Chips must be kept out of the middle of a four-jaw lathe chuck while bar of 45 mm passes through it. Depths are from the floor of the front recess, which is 82 mm wide and 6 mm deep.

- Four M5 threads on a 68 mm circle, midway between the jaws, 8 mm deep.
- Four jaws at 90 degrees have flat heels 0.3 mm below the floor. Their inner ends are 28.5 mm from the axis closed and 32.2 mm open. A step rises from each heel at 35 mm closed and 38.7 mm open.
- Top jaws pass 8.1 mm above the floor.
- Behind lies a 57 mm hole, then a sliding wedge with a 56.5 mm bore. Its front is 22 mm deep with the jaws open and 38 mm closed.
- A nut with a 52 mm bore comes no nearer than 43.5 mm.

It is taken off whenever the stroke is reset. 400 a year.

One turned piece can close both ways in from the front: over the jaws' heels and along the bore. It carries little load, so C45 is enough, blackened against coolant.

The flange is 5 mm thick and milled to a square 69 mm across, with its corners rounded to 81.8 mm for the recess. Its edges lie 34.5 mm from the axis. They clear the jaws' steps by 0.5 mm when closed and still cover the heels by 2.3 mm when open. A 30 degree slope takes the front down to 64 mm across, which widens the gap to 3 mm at the top.

The sleeve is 56 mm outside and 52 mm inside, with a 2 mm wall. At 41 mm long it stays 3 mm inside the wedge at its farthest, and stops 2.5 mm short of the nut.

Button-head screws sit in 3 mm counterbores, so nothing stands above the flange.

The part in CadQuery (millimetres):

```python
"""Cover."""

from math import radians, tan
import cadquery as cq

EDGE = 0.5
BETWEEN = 45
BORE = 52
BACK_EDGE = 1
COVER_CIRCLE = 68
COVER_D, COVER_FLATS, COVER_T = 81.8, 64, 5
COVER_LIPS, COVER_BEVEL = 69, 30  # the flats slope out to lips that stay over the jaws' heels
COVER_CLEAR, COVER_SINK_D, COVER_SINK_H = 5.5, 10, 3
SLEEVE_D, SLEEVE_L = 56, 41

# the sloping flats, drawn from their wide foot up to COVER_FLATS at the front
foot = COVER_FLATS + 2 * COVER_T * tan(radians(COVER_BEVEL))
flats = cq.Workplane("XY").rect(foot, foot).extrude(COVER_T, taper=COVER_BEVEL)
lips = cq.Workplane("XY").rect(COVER_LIPS, COVER_LIPS).extrude(COVER_T)
sleeve = (
    cq.Workplane("XY")
    .circle(SLEEVE_D / 2)
    .extrude(-SLEEVE_L)
    .faces("<Z")
    .edges()
    .chamfer(EDGE)
)

cover = (
    cq.Workplane("XY")
    .circle(COVER_D / 2)
    .extrude(COVER_T)
    .intersect(lips)
    .intersect(flats)
    .union(sleeve)
)
cover = (
    cover.faces(">Z")
    .workplane(origin=(0, 0, COVER_T))
    .cskHole(BORE, BORE + 2 * BACK_EDGE, 90)
)
cover = (
    cover.faces(">Z")
    .workplane(origin=(0, 0, COVER_T))
    .polarArray(COVER_CIRCLE / 2, BETWEEN, 360, 4)
    .cboreHole(COVER_CLEAR, COVER_SINK_D, COVER_SINK_H)
)

result = cover
```
